A pneumatic vacuum valve is baked at 450 °C, but its air cylinder has rubber seals. This part holds the cylinder away from the hot bonnet, with the valve's stem running through it. Distances are from the bonnet's weld face.

- Bonnet: steel, with a locating hub 23.8 mm across and 6 mm long.
- Cylinder's mounting flange: steel, near face at 91 mm, with a socket 28.1 mm across and 2 mm deep.
- Bolt heads round both ends leave a space 32 mm across.
- Heat passed: under 15 W with the bonnet at 450 °C and the flange at 65 °C.
- Pull from the cylinder: 3,450 N. Weight, in any position: at most 31 N acting at 140 mm.
- The bellows breathes into this space through the 0.1 mm play between a 12 mm bush and the stem. That air must reach the room beyond a heating jacket that ends at 69 mm.
- Annual quantity: 500.

Heat and thrust pull in opposite directions here: a thin wall passes little heat, a thick one carries more load. Stainless 304 conducts poorly and welds to both steel neighbours.

The tube is 28 mm outside and 24 mm inside, to suit socket and hub. It is 93 mm long, of which 2 mm stands in the socket. Its 163 mm² section passes 0.018 W/mmK × 385 K × 163 / 91 = 12 W.

The 2 mm wall is ample for the load. Beside the vent hole, the weakest section, the pull gives 3,450 N / 149 mm² = 23 MPa. The weight adds 31 × 140 / 992 mm³ = 4 MPa at the bonnet.

One 7 mm hole lets the bellows breathe. Its 38 mm² is far more than the 1.9 mm² round the stem, so it does not throttle the air. It is centred at 80 mm, which leaves 7.5 mm both to the flange's face and to the jacket. A fillet weld to suit the 2 mm wall covers about 2 mm of the tube at the flange, so it would run into a hole whose edge was only 1 mm from the face. The tube is turned to length, chamfered and drilled.

The part in OpenSCAD (millimetres):

```openscad
// Standoff tube.

$fn = 96;

BONNET_AT = 38;
CYLINDER_AT = 153;
EDGE = 0.3;
BONNET_T = 12;
WELD_LIP = 1;
TUBE_D = 28;
FOOT_T = 11;
VENT_D = 7;
TUBE_BORE = 24;
TUBE_SOCKET = 2;
FOOT_AT = CYLINDER_AT - FOOT_T;
TUBE_AT = BONNET_AT + BONNET_T + WELD_LIP;
TUBE_L = FOOT_AT + TUBE_SOCKET - TUBE_AT;
VENT_Z = TUBE_L - TUBE_SOCKET - VENT_D / 2 - 7.5;  // clear of the flange's weld and the jacket

// Half section of the wall, chamfered at both outer rims and the lower bore rim.
module wall() {
    polygon([
        [TUBE_BORE / 2 + EDGE, 0],
        [TUBE_D / 2 - EDGE, 0],
        [TUBE_D / 2, EDGE],
        [TUBE_D / 2, TUBE_L - EDGE],
        [TUBE_D / 2 - EDGE, TUBE_L],
        [TUBE_BORE / 2, TUBE_L],
        [TUBE_BORE / 2, EDGE]
    ]);
}

module tube() {
    difference() {
        rotate_extrude() wall();

        // Vent through the +y wall only
        translate([0, 0, VENT_Z])
            rotate([-90, 0, 0])
                cylinder(d = VENT_D, h = TUBE_D);
    }
}

tube();
```
